- First piece of a test hand's thumb; it swings 20° on the palm and carries the rest of the thumb.
- Datum: the swing pivot. x is the swing axis, pointing away from the palm; z runs along the thumb.
- Palm: flat face at x -10.2. Its hollow leaves z above -14 and y below 14.
- Pivot: a fixed brass bush, 5.5 mm diameter, from x -10.2 to 3.8, clamped by an M4 screw with a 7 mm head.
- Next thumb piece: begins at z 15, has a slot 6.2 mm wide from x -5.1 outward and up to z 27.5, and a 3 mm cross pin at x 0, z 22. This joint does not move.
- Tilting load on the bush: 1.1 N m, from tendons and thumb force.
- Quantity: 20 a year.

The bush sets the thickness. From the bearing face at x -10 to the screw's seat at x 3.6 the piece is 13.6 mm thick, so the screw can clamp the 14 mm bush hard and still leave 0.4 mm of end play.

Over that length 1.1 N m presses the bore with about 6 × 1,100 / (5.5 × 13.6²) = 6.5 MPa, which PLA carries. I print it in filament on the bearing face, and drill the bore to 5.7 mm because the thumb runs in it. A 7.5 mm counterbore clears the screw head.

A tongue 6 mm thick reaches to z 27 with a 3.2 mm hole for the cross pin, and the shoulder at z 15 supports the next piece. The outside is a rounded limb that stays inside the hollow. Three small blind holes in it carry nothing.

CAD program (CadQuery, mm):

```python
"""Thumb root."""

import math
import cadquery as cq

GAP = 0.2  # between printed faces that slide
TONGUE_HOLE = 3.2
TONGUE_W = 6
THUMB_SEAT = 10
THUMB_SHOULDER = 10.5
THUMB_SPLIT = 15
THUMB_PIN_Z = 22
BUSH_D = 5.5
BUSH_L = 14
ROOT_ROWS = [(-11, -6, 3, -4.5, 4.5, 2.2), (-8, -9, 6, -7.3, 7.3, 2.4), (-3, -12, 8.5, -9.3, 9.7, 2.6), (3, -12.5, 10.3, -10.6, 11, 2.6),
             (THUMB_SHOULDER, -12.5, 12, -11.5, 11.5, 2.6)]
NECK_ROWS = [(THUMB_SHOULDER, -9, 10.6, -10, 10, 2.5), (THUMB_SPLIT, -9.5, 11.2, -10.3, 10.3, 2.5)]


def ovals(rows):
    """Sections (z, x0, x1, y0, y1, fullness) of a limb; fullness 2 is an ellipse."""
    wires = []
    for z, x0, x1, y0, y1, n in rows:
        points = []
        for k in range(24):
            c, s = math.cos(k * math.pi / 12), math.sin(k * math.pi / 12)
            r = (abs(c) ** n + abs(s) ** n) ** (-1 / n)
            points.append(((x0 + x1 - (x1 - x0) * r * s) / 2, (y0 + y1 + (y1 - y0) * r * c) / 2, z))
        edge = cq.Edge.makeSpline([cq.Vector(*p) for p in points], periodic=True, parameters=list(range(25)))
        wires.append(cq.Wire.assembleEdges([edge]))
    return wires


def bore(x0, x1, y, z, d):
    """Cutter along x."""
    return cq.Workplane("YZ", origin=(x0, y, z)).circle(d / 2).extrude(x1 - x0)


root = cq.Workplane(obj=cq.Solid.makeLoft(ovals(ROOT_ROWS)))
neck = cq.Workplane(obj=cq.Solid.makeLoft(ovals(NECK_ROWS)))
seat = cq.Workplane("XY").box(20 - THUMB_SEAT, 40, 40).translate((-(20 + THUMB_SEAT) / 2, 0, 0))

z0, z1 = THUMB_SPLIT - 3, THUMB_PIN_Z + 5
tongue = (
    cq.Workplane("XY")
    .box(15.5, TONGUE_W, z1 - z0)
    .edges("|Y")
    .fillet(2.5)
    .translate((2.75, 0, (z0 + z1) / 2))
    .cut(cq.Workplane("XZ", origin=(0, 0, THUMB_PIN_Z)).circle(TONGUE_HOLE / 2).extrude(TONGUE_W, both=True))
)

result = (
    root.union(neck)
    .cut(seat)
    .union(tongue)
    .cut(bore(-20, 20, 0, 0, BUSH_D + GAP))
    .cut(bore(BUSH_L - THUMB_SEAT - 2 * GAP, 20, 0, 0, 7.5))
)
for y, z in ((7.2, 5.6), (7.4, 2)):  # mouths of the test hand's own cord ways, which end blind
    result = result.cut(bore(4, 20, y, z, 2.4))
result = result.cut(cq.Workplane("XY", origin=(4, 2, -15)).circle(3.6 / 2).extrude(9.5))
```
